The left side of a robot's forearm is open and needs a cover. Datum: the wrist axis, distances backward along the forearm, y outward from its middle plane.

The forearm's flat deck lies at y = 42 and ends against a step at 226. The forearm is 111 mm high at 210, 116 at 135 and 88 at the datum, where it ends round. M3 threads: at 214, 37 above and below the middle; at 156 and 93, 45 above and below. Two M6 threads: at 56, 10 above and below.

On the wrist axis a cable drum turns. Its floor is 66 across and ends at y = 45; its 25 mm hub and the leads wound on it stay within that width and reach y = 54, and a cable tie on the hub stands slightly higher.

The forearm rolls inside a fork, so stay within a radius of 60 at 223, 67 at 203, 72 at 173 and 76 from 130 forward. IP54, hand contact. We need 400 a year.

The cover continues the forearm's curved skin, so it is a shell with curvature both ways. I sand cast it in A356 with a 3.5 mm wall, then face the rim and the end, which stops 0.3 mm short of the step.

It reaches y = 60 and stays inside the turning circle. The cable drum decides the inside: a milled relief of 66 mm leaves 0.5 mm over the drum, and a second one of 37 mm goes 1.5 mm deeper for the cable tie.

Outside, a ring groove runs round the wrist axis. The wall is cast thicker behind it, so 3 mm remain between groove and relief. The thinnest skin there is 2.4 mm, outside the groove, at the relief's front edge.

The six M3 heads sit in 9 mm notches, 3.5 mm above the deck and open to the edge. Milling them leaves a wall of 1.9 mm toward the inside. Under the two M6 screws a post reaches down to the deck, so that tightening them does not bend the shell. Their heads are sunk in 13 mm counterbores.

For IP54 the rim, the post's foot and the gap at the end are closed with liquid sealant; bare metal faces would let water in. Milling leaves sharp edges, and hands touch the cover, so every edge that a hand meets is broken by 0.3 mm, in the tumbler or on the mill. The program draws the edges without it.

The part in CadQuery (millimetres):

```python
"""Left cover. X runs forward along the forearm, Y outward and Z up; the wrist axis (J5) lies at x = 360, so the brief's distances are 360 - x."""

import math
import cadquery as cq

FORE_LENGTH = 360
DRAFT, COVER_WALL, COVER_GAP = 1.5, 3.5, 0.3
CLEARANCE = {3: 3.4, 6: 6.6}

FORE_ROWS = [
    (106, 54, 54, 54, 0), (126, 54, 54, 55, 0.05), (150, 55.5, 57, 60, 0.33), (185, 57, 59, 65, 0.52), (225, 58, 60, 67, 0.6),
    (275, 56, 60, 67, 0.65), (322, 50, 60, 67, 0.72), (FORE_LENGTH, 44, 60, 67, 0.78)]
FORE_DECK = 42
FORE_STEP = 134
LEFT_COVER_SCREWS = [(x, way * z, way) for x, z in ((146, 37), (204, 45), (267, 45)) for way in (-1, 1)]
FORE_COVER_SEAT, CHEEK_SCREWS, CHEEK_SCREW_SEAT, CHEEK_SCREW_SINK, RING_GROOVE = 45.5, [(304, -10), (304, 10)], 52, 13, (20, 31, 57.5)
WRIST_DRUM, WRIST_DRUM_D, WRIST_DRUM_FLOOR, WRIST_HUB, WRIST_HUB_HIGH = FORE_DECK + 0.5, 66, 2.5, 25, 9
WRIST_DRUM_TOP = WRIST_DRUM + WRIST_DRUM_FLOOR + WRIST_HUB_HIGH


def quarters(row):
    """The four quarters of a section, from its right side round by the second edge; they lean in from the parting by the draft."""
    x, half, left, right, full = row
    a, b, c = (circle + (square - circle) * full for circle, square in ((0.3314, 0.85), (0.6314, 0.99), (0.8657, 1)))
    lean = math.tan(math.radians(DRAFT)) * min(1, 3 * full) / half
    poles = ((1, 0), (1, a), (c, b), (b, c), (a, 1), (0, 1))
    return [cq.Edge.makeBezier([cq.Vector(x, wide * v, half * way * u * (1 - lean * abs(wide) * v)) for u, v in poles][::turn])
            for way, wide, turn in ((1, -right, -1), (1, left, 1), (-1, left, -1), (-1, -right, 1))]


def even(rows, pitch):
    """Rows at even steps, on curves that pass through the given ones and never overshoot them."""
    steps = [math.dist(a[:2], b[:2]) for a, b in zip(rows, rows[1:])]
    rates = [[(v - u) / h for u, v in zip(a, b)] for a, b, h in zip(rows, rows[1:], steps)]
    slopes = [rates[0], *([2 * p * q / (p + q) if p * q > 0 else 0 for p, q in zip(a, b)] for a, b in zip(rates, rates[1:])), rates[-1]]
    count, out = max(round(sum(steps) / pitch), 1), []
    for i in range(count + 1):
        s, k = i * sum(steps) / count, 0
        while k < len(steps) - 1 and s > steps[k]:
            s, k = s - steps[k], k + 1
        t, h = s / steps[k], steps[k]
        out.append([(1 + 2 * t) * (1 - t) ** 2 * a + t * (1 - t) ** 2 * h * p + t * t * (3 - 2 * t) * b + t * t * (t - 1) * h * q
                    for a, b, p, q in zip(rows[k], rows[k + 1], slopes[k], slopes[k + 1])])
    return out


def inset(rows, wall):
    """The rows of the room inside a wall."""
    out = []
    for k, (x, half, left, right, full) in enumerate(rows):
        step = wall
        if 0 < k < len(rows) - 1:
            before, after = rows[k - 1], rows[k + 1]
            step = wall * math.dist(before[:2], after[:2]) / (after[0] - before[0])
        out.append((x, half - step, left - wall, right - wall, full))
    return out


def fore_form(wall=0):
    """A smooth solid through the forearm's rows, or the room inside it, closed by a barrel about the wrist axis."""
    rows = even(inset(FORE_ROWS, wall) if wall else FORE_ROWS, 16)
    solid = cq.Solid.makeLoft([cq.Wire.assembleEdges(quarters(row)) for row in rows])
    x, _, left, right, _ = rows[-1]
    outline = [*quarters(rows[-1])[:2], cq.Edge.makeLine(cq.Vector(x, left, 0), cq.Vector(x, -right, 0))]
    half_section = cq.Face.makeFromWires(cq.Wire.assembleEdges(outline), [])
    barrel = cq.Solid.revolve(half_section, 180, cq.Vector(x, 0, 0), cq.Vector(x, 1, 0))
    return cq.Workplane(obj=solid.fuse(barrel))


def boss(x, z, length, low, high):
    """An oval boss along Z that grows out of the wall and reaches down through the rim."""
    bottom, top = FORE_DECK - 6, RING_GROOVE[2] + 5
    return (
        cq.Workplane("ZX", origin=(x, bottom, z))
        .slot2D(length + low, low)
        .workplane(offset=top - bottom)
        .slot2D(length + high, high)
        .loft()
    )


# The skin, with the ring groove round the wrist axis
inner, outer, floor = RING_GROOVE
groove = (
    cq.Sketch()
    .polygon([(inner - 2.5, floor + 5), (inner + 2, floor), (outer - 3, floor), (outer + 2.5, floor + 5), (inner - 2.5, floor + 5)])
    .vertices("<Y")
    .chamfer(1)
)
skin = fore_form().cut(
    cq.Workplane("XY", origin=(FORE_LENGTH, 0, 0)).placeSketch(groove).revolve(360, (0, 0, 0), (0, 1, 0))
)

# The wall is thicker behind the ring groove, and a boss reaches down to the cheek under the two large screws
depth = 6.5 + COVER_WALL
backing = cq.Solid.makeCone(
    outer + 4, outer + 4 - depth * math.tan(math.radians(20)), depth,
    cq.Vector(FORE_LENGTH, floor + 5, 0), cq.Vector(0, -1, 0))
(cheek_x, low), (_, high) = CHEEK_SCREWS
wide = CHEEK_SCREW_SINK + 7
room = fore_form(COVER_WALL).cut(cq.Workplane(obj=backing)).cut(boss(cheek_x, 0, high - low, wide - 1, wide + 1))
for x, z, way in LEFT_COVER_SCREWS:
    room = room.cut(boss(x, z + way * 6, 12, 12, 14))

cover = skin.cut(room)

# Edges that a hand meets are broken by 0.3 mm, in the tumbler or on the mill, and are drawn without it
# Rim and end
cover = cover.intersect(
    cq.Workplane("XY")
    .box(300, 40, 140, centered=(False, False, True))
    .translate((FORE_STEP + COVER_GAP, FORE_DECK, 0))
)

# Reliefs over the wrist drum and its tie
cover = cover.cut(
    cq.Workplane("XZ", origin=(FORE_LENGTH, WRIST_DRUM_TOP + 0.5, 0)).circle(WRIST_DRUM_D / 2).extrude(8)
)
cover = cover.cut(
    cq.Workplane("XZ", origin=(FORE_LENGTH, WRIST_DRUM_TOP + 2, 0)).circle((WRIST_HUB + 12) / 2).extrude(1.5)
)

# Seats for screw heads, open toward the cover's edge
cover = cover.cut(
    cq.Workplane("ZX", origin=(0, FORE_COVER_SEAT, 0))
    .pushPoints([(z + way * 10, x) for x, z, way in LEFT_COVER_SCREWS])
    .slot2D(20 + 9, 9)
    .extrude(13)
)

# Cover screws, then cheek screws
cover = (
    cover.copyWorkplane(cq.Workplane("ZX", origin=(0, FORE_COVER_SEAT, 0)))
    .pushPoints([(z, x) for x, z, _ in LEFT_COVER_SCREWS])
    .hole(CLEARANCE[3])
    .copyWorkplane(cq.Workplane("ZX", origin=(0, CHEEK_SCREW_SEAT + 9, 0)))
    .pushPoints([(z, x) for x, z in CHEEK_SCREWS])
    .cboreHole(CLEARANCE[6], CHEEK_SCREW_SINK, 9)
)

result = cover
```
